The front guard of a bench mill swings up 85° on 8 mm journals outside its walls, 275 mm behind the control strip and 779 above the bench; this piece carries its clear pane, 676 x 648. The walls are 8 thick, their outer faces are 780 apart and their front edges lean back 20°; shut, the guard's face stands 5 mm before them, from 252 back at roof height 800 down to the control strip, whose top is at 106, while the roof starts at 309 and the deck, behind the guard's lower edge, at 14. Measured down that face and from the middle, the pane has M4 screws at 52 and 649 (middle) and at 188 and 544 (±322); two rails, each taking a 150 N gas spring, have M4 screws at 517 and 669 (±375.5); the handle has M5 screws at 698 (±64). An earth lug has an M4 screw at 496, 350 left of the middle, and needs bare metal on the inside. Make 60 a year.

A large, light frame has to keep its shape while two springs push and one hand pulls. I fold it from one 2 mm steel sheet with four bends, then powder coat it, so it needs no welding. A 12 mm spot round the earth screw's hole is masked on the inside, because the coat would insulate the lug.

The face is 790 wide and 735 long. Side flanges 20 deep pass outside the walls with 3 mm to spare and grow into ears with 8.2 mm holes for the journals. The top fold ends at 300 back. Its edge then swings no further than 307.7, just clear of the roof. The lower fold stands 3 mm above the control strip.

The window is 630 x 609 with R35 corners, and the pane overlaps it by 23 mm at the sides. A tab rises into the window's lower edge, because the pane's bottom screw lies 20 mm above that edge. The 80 mm strips at the sides take the rails' screws.

The part in build123d (millimetres):

```python
"""Hood frame."""

import math
from build123d import *

CLEARANCE = {3: 3.4, 4: 4.5, 5: 5.5, 6: 6.6}
SHEET = 1.5
RIGHT = (1, 0, 0)
UP = (0, 0, 1)
SIDES = (-1, 1)


def span(size, middle=0):
    return middle - size / 2, middle + size / 2


WIDTH = 780
ROOF = 800
WALL_T = 8
INNER = WIDTH / 2 - WALL_T
STRIP_T = 2
ROOF_FRONT = 309
CROSS_T = 12
FRAME_FRONT = STRIP_T + CROSS_T
LEAN, HOOD_TOP_Y, HOOD_L, HOOD_T = 20, 252, 735, 2
SIN, COS = math.sin(math.radians(LEAN)), math.cos(math.radians(LEAN))
HOOD_HALF = 395
HOOD_FLANGE = 20
HOOD_WINDOW, HOOD_WINDOW_R = (315, 60, 669), 35
TAB_HALF, TAB_S = 54, 641
HOOD_PANE_SCREWS = [(0, 52), (-322, 188), (322, 188), (-322, 544), (322, 544), (0, 649)]
PIVOT = (275, 779)
EAR = [(292, ROOF, 6), (292, 770, 6), (254, 746)]
JOURNAL_D = 8
HOOD_RAIL_X = (370, 381)
HOOD_RAIL_SCREWS = (517, 669)
HANDLE_S = 698
HANDLE_SPAN = 128
HOOD_EARTH = (-350, 496)


def on_hood(s, n=0):
    """y and z of a point of the shut hood."""
    return HOOD_TOP_Y - s * SIN + n * COS, ROOF - s * COS - n * SIN


def facing(point, way):
    return Plane(origin=point, z_dir=way).location


def outline(corners):
    """A sketch through corners (u, v), or (u, v, radius)."""
    with BuildSketch() as sketch:
        Polygon(*[c[:2] for c in corners], align=None)
        for c in corners:
            if len(c) > 2 and c[2]:
                fillet(sketch.vertices().sort_by_distance((c[0], c[1], 0))[0], c[2])
    return sketch.sketch


def bent(line, t=SHEET):
    """The section of a folded sheet that lies to the left of line; the inside radius is one thickness."""
    points = [Vector(*p) for p in line]
    ways = [(b - a).normalized() for a, b in zip(points, points[1:])]
    near, far = [], []
    for p, a, b in zip(points, ways[:1] + ways, ways + ways[-1:]):
        q = p + Vector(-a.Y - b.Y, a.X + b.X) * (t / (1 + a.dot(b)))
        turn = a.cross(b).Z
        radii = (0, 0) if abs(turn) < 1e-6 else (2 * t, t) if turn > 0 else (t, 2 * t)
        near.append((p.X, p.Y, radii[0]))
        far.append((q.X, q.Y, radii[1]))
    return outline(near + far[::-1])


def prism(sketch, axis, limits, mode=Mode.ADD):
    """Extrudes a sketch along x (drawn in y, z), y (x, z) or z (x, y)."""
    low, high = sorted(limits)
    plane = {"x": Plane.YZ.offset(low), "y": Plane.XZ.offset(-high), "z": Plane.XY.offset(low)}[axis]
    extrude(plane * sketch, high - low, dir=plane.z_dir, mode=mode)


def turned(profile, points=((0, 0, 0),), way=UP, mode=Mode.ADD):
    """A body of revolution through (diameter, distance) at each point, along way."""
    corners = [(0, 0, profile[0][1])] * (profile[0][0] > 0) + [(d / 2, 0, h) for d, h in profile] + [(0, 0, profile[-1][1])] * (profile[-1][0] > 0)
    solid = Solid.revolve(Face(Wire.make_polygon(corners)), 360, Axis.Z)
    with Locations(*[facing(p, way) for p in points]):
        add(solid, mode=mode)


def rod(d, limits, points=((0, 0, 0),), way=UP, mode=Mode.ADD):
    turned([(d, limits[0]), (d, limits[1])], points, way, mode)


def drilled(points, way, d, depth):
    rod(d, (0, depth), points, way, Mode.SUBTRACT)


def cleared(points, way, m, depth):
    drilled(points, way, CLEARANCE[m], depth)


HOOD = Plane((0, HOOD_TOP_Y, ROOF), RIGHT, (0, COS, -SIN)).location  # x, s, n
INWARD = (0, COS, -SIN)
HOOD_RAIL_HOLES = [(side * sum(HOOD_RAIL_X) / 2, s) for side in SIDES for s in HOOD_RAIL_SCREWS]
HANDLE_HOLES = [(side * HANDLE_SPAN / 2, HANDLE_S) for side in SIDES]


def hood_points(points, n=0):
    return [(x, *on_hood(s, n)) for x, s in points]


(half, top, low), r, foot = HOOD_WINDOW, HOOD_WINDOW_R, on_hood(HOOD_L)
face, run = Plane(HOOD), (2 * HOOD_T * math.tan(math.radians(45 - LEAN / 2)), HOOD_L - 2 * HOOD_T * math.tan(math.radians(45 + LEAN / 2)))
side_section = bent([(-HOOD_HALF, HOOD_FLANGE), (-HOOD_HALF, 0), (HOOD_HALF, 0), (HOOD_HALF, HOOD_FLANGE)], HOOD_T)
window = [(-half, top, r), (half, top, r), (half, low, r), (TAB_HALF, low, 4), (TAB_HALF, TAB_S, 6), (-TAB_HALF, TAB_S, 6), (-TAB_HALF, low, 4), (-half, low, r)]
with BuildPart() as hood:
    prism(bent([(ROOF_FRONT - 9, ROOF), (HOOD_TOP_Y, ROOF), foot, (FRAME_FRONT - 1, foot[1])], HOOD_T), "x", span(2 * INNER - 4))
    extrude(HOOD * (Plane.XZ.offset(-run[0]) * side_section), run[1] - run[0], dir=face.y_dir)
    for side in SIDES:
        ear = [on_hood(run[0], 3 * HOOD_T), (HOOD_TOP_Y + 3 * HOOD_T / COS, ROOF), *EAR, on_hood(60, 3 * HOOD_T)]
        prism(outline(ear), "x", (side * (HOOD_HALF - HOOD_T), side * HOOD_HALF))
        drilled([(side * HOOD_HALF, *PIVOT)], (-side, 0, 0), JOURNAL_D + 0.2, HOOD_T)
    extrude(face * outline(window), HOOD_T, dir=INWARD, mode=Mode.SUBTRACT)
    cleared(hood_points(HOOD_PANE_SCREWS + HOOD_RAIL_HOLES + [HOOD_EARTH]), INWARD, 4, HOOD_T)
    cleared(hood_points(HANDLE_HOLES), INWARD, 5, HOOD_T)

result = hood.part
```
